- Keeps the outer rings of two angular contact bearings apart in a spindle; three spindles a year, one in each.
- Bearings: 25 x 52 x 15 mm, a matched pair with light preload. The side faces of their outer rings run from 43.5 to 52 mm diameter; inside that are seals that mustn't be touched.
- Housing: one 52 mm bore for both bearings and this part.
- Inside it turns another spacer, 32 mm in diameter and 45 mm long, between the inner rings. The pair's preload holds only if both spacers are equally long.
- Bearings and spacers are stacked on the shaft in the open, and the stack then slides into the housing as one.
- A cap clamps the outer rings with up to 12 kN.

Length is what matters. Any difference from the inner spacer changes the bearings' preload, so I leave the ends to be ground together with that spacer's, at 45 mm.

The ring is 51.8 mm outside, for an easy fit in the 52 mm bore, and 45 mm inside, which keeps it off the seals. After the edge chamfers about 394 mm² bears on each ring, so 12 kN makes 30 MPa.

Assembly asks for one more feature. On the bench nothing holds this ring central; with a plain bore it would drop 6.5 mm on to the inner spacer and catch the housing's edge. A rib 6 mm wide at mid-length, bored to 33 mm, lets it drop only 0.5 mm, and doesn't touch once the housing has centred it.

I'd turn it from thick-walled 304 tube, which wastes less metal than solid bar. The rib needs a tube bored no wider than 33 mm, though, so at least half of it still goes to chips.

The model, in CadQuery:

```python
"""Outer spacer. Its rib keeps it round the inner spacer until the housing takes it. Both are ground to length together, which keeps the pair's preload."""

import cadquery as cq

BEARING_OD = 52
SPACER_L = 45
THROAT = 46
SHOULDER = 32

rib = (SPACER_L / 2 - 3, SPACER_L / 2 + 3)

spacer = (
    cq.Workplane("XY")
    .circle((BEARING_OD - 0.2) / 2)
    .circle((SHOULDER + 1) / 2)
    .extrude(SPACER_L)
)

# Relief on both sides of the rib
spacer = (
    spacer.faces(">Z").workplane()
    .circle((THROAT - 1) / 2)
    .cutBlind(-(SPACER_L - rib[1]))
    .faces("<Z").workplane()
    .circle((THROAT - 1) / 2)
    .cutBlind(-rib[0])
)

# Chamfers: rib bore, outside, mouths
result = (
    spacer.edges(cq.selectors.RadiusNthSelector(0)).chamfer(1)
    .edges(cq.selectors.RadiusNthSelector(-1)).chamfer(0.5)
    .faces("<Z or >Z").edges(cq.selectors.RadiusNthSelector(0)).chamfer(0.3)
)
```
